- Outer half of the cover round a walking robot's left thigh. It keeps hands and debris off two drives and takes knocks, but no weight.
- Datum: hip axis in the leg's plane; x forward, y outward, z up.
- Yaw drive: 100 mm diameter, upright axis at x = 18, y = 0, from z = −166 to −263. Two radial M3 threads on its side at x = −7 and 43, y = 43.3, z = −246.
- Roll drive: 100 mm diameter, axis along x at y = 32, z = −105, from x = −40 to 73. Ahead of that a link from above turns about the axis; below the axis it stays within 55 mm.
- The bracket between them has an upright at x = 63 to 72, thickened to x = 75 below z = −134, and a foot at z = −166 to −157.5 that reaches y = 50.
- The inner half meets it at y = 0 below z = −150, and at y = 32 above z = −100.
- With the knee fully folded (135°) and the yaw at zero, the calf (radius 46.5, axis along y) lies at x = −79, z = −236. Knee and calf turn about the yaw axis, 30° one way and 40° the other.
- The yaw drive's plugs draw out backward at z = −173.
- The knee drive's plugs, a pair 35 mm wide, draw out upward and 20° back at y = 50, from x = −21, z = −286. Drawn out past the drive's rim, they reach z = −254.
- A knee cover turns below, from z = −264 down. A hip cover turns above, hollowed to 58 mm radius about the roll axis.
- 20 a year.

Two crossing drives make a shape that no sheet would follow, and 20 a year pay for no mould. So the shell is printed in PA12 with a 2 mm wall.

A smooth body round the yaw drive runs into a drum of 53.5 mm radius round the roll drive. That leaves 1.5 mm between drum and housing. Two 11 mm bosses reach in to the M3 threads, with 2 mm of material under the screw heads.

The rest is clearance. A scoop of 47.5 mm radius opens the back, so the folded calf nests there with 1 mm to spare while the yaw is at zero. A 56 mm radius is cut away ahead of the roll drive for the turning link, and the bracket has 0.8 mm all round. A window behind lets the yaw drive's plugs out, and a notch in the lower edge the knee drive's. The edge stops 0.2 mm short of the seam.

Fully folded, the calf strikes the scoop's sides once the yaw passes 1.5°. A scoop for the whole yaw would leave no cover behind the drive, so the controller's programmer is asked to bring the yaw to zero before the knee folds past 125°, and hold it there.

From its middle at z = −236 the scoop runs straight down at x = −31.7 and out through the lower edge. A round one would leave a strip of that edge, which thins to 1.5 by 2.3 mm at the seam and hangs free. 10 N on its end would bend it at over 100 MPa, twice what PA12 bears.

And the calf comes within 0.7 mm of the yaw drive, so no wall fits between them. The drive lies bare there, and the closing knee can crush a finger. A sticker beside the scoop, 25 mm high, bears the sign for crushing of hands (ISO 7010 W024), but it only warns. A finger needs a gap of 25 mm. The calf leaves that to the drive only up to 120° of fold, and to the cover's sides, with the yaw turned, only up to 114°. Whether the knee may fold further near people is the lead engineer's choice.

CAD program (CadQuery, mm):

```python
"""Thigh shell outer left."""

import math
import cadquery as cq

THIGH = 342
ROLL_Y = 154
LEG_Y = 122
ROLL_DROP, YAW_X = 105, 18  # roll axis under the hip, yaw axis ahead of it
CLEAR = 3.4
WALL = 2  # printed covers
RING = 9  # thickness of the plate that a drive is mounted to
CAP = 12  # height of a drive's cap
SOCKET = (37, 9)  # width, height
L_OD, L_LENGTH = 100, 97
XL_OD, XL_LENGTH = 130, 104
Z_COVER = -17
COVER_ANGLES = (60, 120)
COVER_GRIP = 2  # under the head of a cover screw

BRACKET_R, BRACKET_THICK = 50, 8.5
BRACKET_CENTRE = (45, ROLL_Y - LEG_Y, 61)  # of the upright's inner face
YAW_SEAT = ROLL_DROP + BRACKET_CENTRE[2]
YAW_FACE = YAW_SEAT + L_LENGTH
KNEE_X = 36  # inner face of the knee bracket's upright, from the yaw axis
KNEE_CLOCK = 20  # its plugs draw out behind the yaw drive
THIGH_ROWS = [(-262, -40, 74, -54, 54, 2.1), (-235, -42, 79, -56, 57, 2.3), (-195, -50, 81, -57, 63, 2.5), (-160, -59, 79, -56, 73, 3), (-135, -64, 76, -46, 79, 3.2), (-108, -62, 70, -20, 80, 3.2)]
KNEE_FOLD = 135
CALF_X = -19
CALF_Z = -131
CALF_R = 44
SEAM = 0.4
FAR = 700


def polar(radius, degrees):
    return radius * math.cos(math.radians(degrees)), radius * math.sin(math.radians(degrees))


def outline(plane, nodes):
    """A belt laid anticlockwise round circles (u, v, radius)."""
    runs = []
    for (u0, v0, r0), (u1, v1, r1) in zip(nodes, nodes[1:] + nodes[:1]):
        way = math.atan2(v1 - v0, u1 - u0) - math.asin((r1 - r0) / math.hypot(u1 - u0, v1 - v0))
        u, v = math.sin(way), -math.cos(way)
        runs.append(((u0 + u * r0, v0 + v * r0), (u1 + u * r1, v1 + v * r1)))
    belt = plane.moveTo(*runs[0][0])
    for (_, b), (c, _) in zip(runs, runs[1:] + runs[:1]):
        belt = belt.lineTo(*b).tangentArcPoint(c, relative=False)
    return belt.close()


def post(place, diameter, z0, z1):
    """A cylinder from z0 to z1 at a place."""
    return cq.Workplane(place).workplane(offset=z0).circle(diameter / 2).extrude(z1 - z0)


def even(rows, count=22):
    """Rows at even steps, on curves that pass through the given ones without overshooting."""
    steps = [math.hypot(b[0] - a[0], max(abs(v - u) for u, v in zip(a[1:5], b[1:5]))) for a, b in zip(rows, rows[1:])]
    rates = [[(v - u) / h for u, v in zip(a, b)] for a, b, h in zip(rows, rows[1:], steps)]
    slopes = [rates[0], *([2 * p * q / (p + q) if p * q > 0 else 0 for p, q in zip(a, b)] for a, b in zip(rates, rates[1:])), rates[-1]]
    out = []
    for i in range(count):
        s, k = i * sum(steps) / (count - 1), 0
        while k < len(steps) - 1 and s > steps[k]:
            s, k = s - steps[k], k + 1
        t, h = s / steps[k], steps[k]
        out.append([(1 + 2 * t) * (1 - t) ** 2 * a + t * (1 - t) ** 2 * h * p + t * t * (3 - 2 * t) * b + t * t * (t - 1) * h * q
                    for a, b, p, q in zip(rows[k], rows[k + 1], slopes[k], slopes[k + 1])])
    return out


def lofted(rows, wall=0, count=14):
    """A smooth body through rows. With wall, the room inside it, which runs out at the foot and at the top."""
    rays = [polar(1, 20 + k * 11.25) for k in range(32)]
    grid = []
    for z, x0, x1, y0, y1, n in even(rows, count):
        row = []
        for u, v in rays:
            f = (abs(u) ** n + abs(v) ** n) ** (1 / n)
            row.append(cq.Vector((x0 + x1 + u * (x1 - x0) / f) / 2, (y0 + y1 + v * (y1 - y0) / f) / 2, z))
        grid.append(row)

    def inward(i, k):
        out = (grid[i][(k + 1) % 32] - grid[i][k - 1]).cross(grid[min(i + 1, count - 1)][k] - grid[max(i - 1, 0)][k]).normalized()
        if 0 < i < count - 1 or not wall:
            return grid[i][k] - out * wall
        level = cq.Vector(out.x, out.y, 0)
        return grid[i][k] - level * (wall / level.Length ** 2) + cq.Vector(0, 0, 0.3 if i else -0.3)

    wires = []
    for i in range(count):
        edge = cq.Edge.makeSpline([inward(i, k) for k in range(32)], periodic=True, parameters=list(range(33)))
        wires.append(cq.Wire.assembleEdges([edge]))
    return cq.Workplane(obj=cq.Solid.makeLoft(wires))


def barrel(place, radius, z0, z1, edge):
    """A drum round a drive, rounded at its blind end z0."""
    return post(place, 2 * radius, z0, z1).faces("<X").edges().fillet(edge)


def limb_skin(wall):
    """A lofted limb that runs into the drum of its cross drive, or with wall the room in both."""
    drum = barrel(ROLL_DRIVE, 53.5 - wall, -127 + wall, -1 + 4 * wall, 16 - wall)
    return lofted(THIGH_ROWS, wall).union(drum)


def bracket_room(play=0.8):
    """Clears a cover round a bracket."""
    x, y, z = BRACKET_CENTRE
    foot = outline(
        cq.Workplane("XY", origin=(YAW_X, 0, -YAW_SEAT - play)),
        [(0, 0, BRACKET_R + play), (x + RING, -BRACKET_R, play), (x + RING, BRACKET_R, play)],
    ).extrude(BRACKET_THICK + 2 * play)
    upright = outline(
        cq.Workplane("YZ", origin=(YAW_X + x - play, 0, -YAW_SEAT)),
        [(-BRACKET_R, 0, play), (BRACKET_R, 0, play), (y, z, L_OD / 2 + play)],
    ).extrude(30 + play)
    return foot.union(upright)


ROLL_DRIVE = cq.Plane(
    origin=(YAW_X + BRACKET_CENTRE[0] + RING + 1, BRACKET_CENTRE[1], -ROLL_DROP),
    xDir=(0, *polar(1, 210)),
    normal=(1, 0, 0),
)

# Tapped holes in a housing's side that carry covers.
seats = []
for a in COVER_ANGLES:
    u, v = polar(1, a)
    seats.append(cq.Plane(
        origin=(YAW_X + u * L_OD / 2, v * L_OD / 2, -YAW_FACE - Z_COVER),
        xDir=(0, 0, 1),
        normal=(u, v, 0),
    ))

# A cover: its skin less its room, with a counterbored boss down to each screw seat.
room = limb_skin(WALL)
for seat in seats:
    room = room.cut(post(seat, 11, 0, 60))
shell = limb_skin(0).cut(room)
for seat in seats:
    shell = shell.cut(post(seat, CLEAR, -2, COVER_GRIP)).cut(post(seat, 7, COVER_GRIP, 80))

shell = shell.cut(post(ROLL_DRIVE, 112, -1, 30)).cut(bracket_room())

# The way for both plugs to the yaw drive's socket.
yaw_window = cq.Workplane("XY").box(36, SOCKET[0] + 4, SOCKET[1] + 5).translate(
    (YAW_X - (L_OD / 2 + 36 / 2 - 5), 0, -YAW_FACE + L_LENGTH - CAP + SOCKET[1] / 2)
)
shell = shell.cut(yaw_window)

# the calf nests here in a squat; open below, so that no strip hangs free
calf_x, _, calf_z = (
    cq.Location((0, 0, -THIGH))
    * cq.Location((0, 0, 0), (0, 1, 0), KNEE_FOLD)
    * cq.Location((CALF_X, 0, CALF_Z))
).toTuple()[0]
nest = outline(
    cq.Workplane("XZ"),
    [(calf_x, calf_z, CALF_R + 3.5), (calf_x, -FAR, CALF_R + 3.5)],
).extrude(FAR, both=True)
shell = shell.cut(nest)

# The way for both plugs to the knee drive's socket.
knee_window = (
    cq.Workplane("XY")
    .box(SOCKET[0] + 4, SOCKET[1] + 5, 28)
    .translate((0, -(KNEE_X + RING + 1) + XL_LENGTH - CAP + SOCKET[1] / 2, -THIGH + XL_OD / 2 + 28 / 2 - 5))
    .rotate((0, 0, -THIGH), (0, 1, -THIGH), -KNEE_CLOCK)
)
shell = shell.cut(knee_window)

# Keeps what lies outside a seam of points (y, z) that runs upward.
seam = [(0, -FAR), (0, -150), (ROLL_Y - LEG_Y, -100), (ROLL_Y - LEG_Y, FAR)]
outside = (
    cq.Workplane("YZ")
    .polyline([(y + SEAM / 2, z) for y, z in seam] + [(FAR, FAR), (FAR, -FAR)])
    .close()
    .extrude(FAR, both=True)
)

result = shell.intersect(outside)  # a sticker beside the scoop warns of crushed hands
```
